- Job: close the front of a bench oven's housing and carry its controls.
- Datum: middle of the panel's bottom edge.
- The housing's section is 400 x 100 mm with 2.4 mm outer corners. An open trough between x = ±60, above z = 50, must be closed too.
- Controls belong in two bays behind the panel: x = 61.2 to 198.8 on each side, z = 3 to 98. Between x = ±178 the bottom cover's lip stands 1 mm behind the panel, up to z = 12.
- Temperature controller and timer: cut-outs 45 to 45.6 mm square, rear clips 50 wide and 54 high.
- Snap-in rocker: body 21.8 x 27.8 mm, bezel 27 x 33 mm.
- Lamp and push button: 16 mm threads, 19 mm bezels.
- Buzzer: hole 22.3 to 22.7 mm, 29 mm bezel, octagonal nut 27 mm across flats.
- Indoor use; 400 a year.

A flat blank of 1.21 mm DC01 does the whole job. It is laser cut to the housing's outline, welded on and powder coated, and it closes the trough without another piece.

The controls are grouped by task. Controller, lamp and mains rocker belong to heating and sit on the left; timer, buzzer and button sit on the right. The two large instruments are centred at x = ±138, z = 57. The small ones stand in columns at x = ±80, where the buzzer's nut still clears the trough's wall by 4 mm.

Each opening is cut oversize for two coated edges, 0.16 mm in all. The 45.3 mm squares finish at 45.14 mm, the 22.5 mm hole at 22.34 mm and the 16.4 mm holes at 16.24 mm. The rocker's 22.2 x 28.2 mm opening finishes at about 22.04 x 28.04 mm, which leaves its body 0.24 mm of play.

The part in FreeCAD (millimetres):

```python
"""Front panel, drawn lying flat: y is the brief's height z, and the outer face is at z = 0."""

import FreeCAD as App
import Part
from FreeCAD import Vector

CASE_W = 400
CASE_H = 100
SHEET = 1.21
BEND_R = 1.2
EDGE_R = BEND_R + SHEET
CONTROLLER, TIMER = (-138, 57), (138, 57)
LAMP, SWITCH, BUZZER, BUTTON = (-80, 77), (-80, 40), (80, 77), (80, 40)
METER_CUTOUT = 45.3
HOLE_16, HOLE_22 = 16.4, 22.5  # IEC 60947-5-1, with room for the coat
SWITCH_CUTOUT = (22.2, 28.2)
CUT_Z, CUT_H = -SHEET - 1, SHEET + 2


def panel_blank():
    blank = Part.makeBox(CASE_W, CASE_H, SHEET, Vector(-CASE_W / 2, 0, -SHEET))
    corners = [e for e in blank.Edges if e.BoundBox.ZLength > SHEET / 2]
    return blank.makeFillet(EDGE_R, corners)


def rect_cutout(center, width, height):
    x, y = center
    return Part.makeBox(width, height, CUT_H, Vector(x - width / 2, y - height / 2, CUT_Z))


def round_cutout(center, diameter):
    x, y = center
    return Part.makeCylinder(diameter / 2, CUT_H, Vector(x, y, CUT_Z))


cutouts = [rect_cutout(p, METER_CUTOUT, METER_CUTOUT) for p in (CONTROLLER, TIMER)]
cutouts.append(rect_cutout(SWITCH, *SWITCH_CUTOUT))
cutouts += [round_cutout(p, HOLE_16) for p in (LAMP, BUTTON)]
cutouts.append(round_cutout(BUZZER, HOLE_22))

panel = panel_blank().cut(cutouts)

result = panel
Part.show(result)
```
